The carriage of a small forklift runs up and down between two steel channels. Each of its four roller axles needs a part on its end that keeps the carriage from rubbing sideways on the channel.

- The axle's end is 15 mm across, with a socket 8 mm in diameter and 13 mm deep.
- The channel's inner face is 11.5 mm from the axle's end.
- The welded frames vary in width. Shim rings with 8.1 mm bore and 14 mm outside, 1 mm thick, go under this part: two as a rule, none to four in all.
- Side force is up to 0.3 kN, sliding at 80 mm/s on painted steel, with dust and no grease.
- It must come out for shimming.
- 480 a year.

Sliding dry on paint calls for a plastic that neither needs grease nor scrapes the coating, so this is acetal. It is turned and parted off rod in one setting, which needs no mould.

The head is 14 mm across, like the shims, and stays inside the axle's outline. Its face of 154 mm² takes 0.3 kN at about 2 MPa. The head is 8.5 mm thick, which with two shims leaves 1 mm to the channel.

The stem is 7.95 mm in diameter, within 0.03 mm either way, so that it slides in and out of the 8 mm socket by hand. A press fit is too tight for a pad that must come out for shimming. With a stem of 8.08 mm, solid acetal (2.8 GPa, Poisson's ratio 0.35) squeezed by 1% bears on the steel with about 43 MPa; over 9.5 mm of stem, at a friction of 0.2, it takes some 2 kN to move, far more than pliers can pull on a smooth head.

The stem is 12 mm long, so it never bottoms, and with four shims 8 mm still stands in the socket. A 0.5 mm chamfer starts it in the socket. It needs no grip there: the axles lie level, and once the carriage is in, the channel's face keeps the pad from working out.

CAD program (CadQuery, mm):

```python
"""Side pad."""

import cadquery as cq

LEAD_IN = 0.5
SIDE_PAD = (14, 8.5, 7.95, 12)  # head, its thickness, stem, its length; it slides in the socket, and the channel's face keeps it in

head, t, stem, length = SIDE_PAD
pad = (
    cq.Workplane("XY")
    .circle(stem / 2)
    .extrude(-length)
    .faces("<Z")
    .edges()
    .chamfer(LEAD_IN)
    .union(cq.Workplane("XY").circle(head / 2).extrude(t))
)

result = pad
```
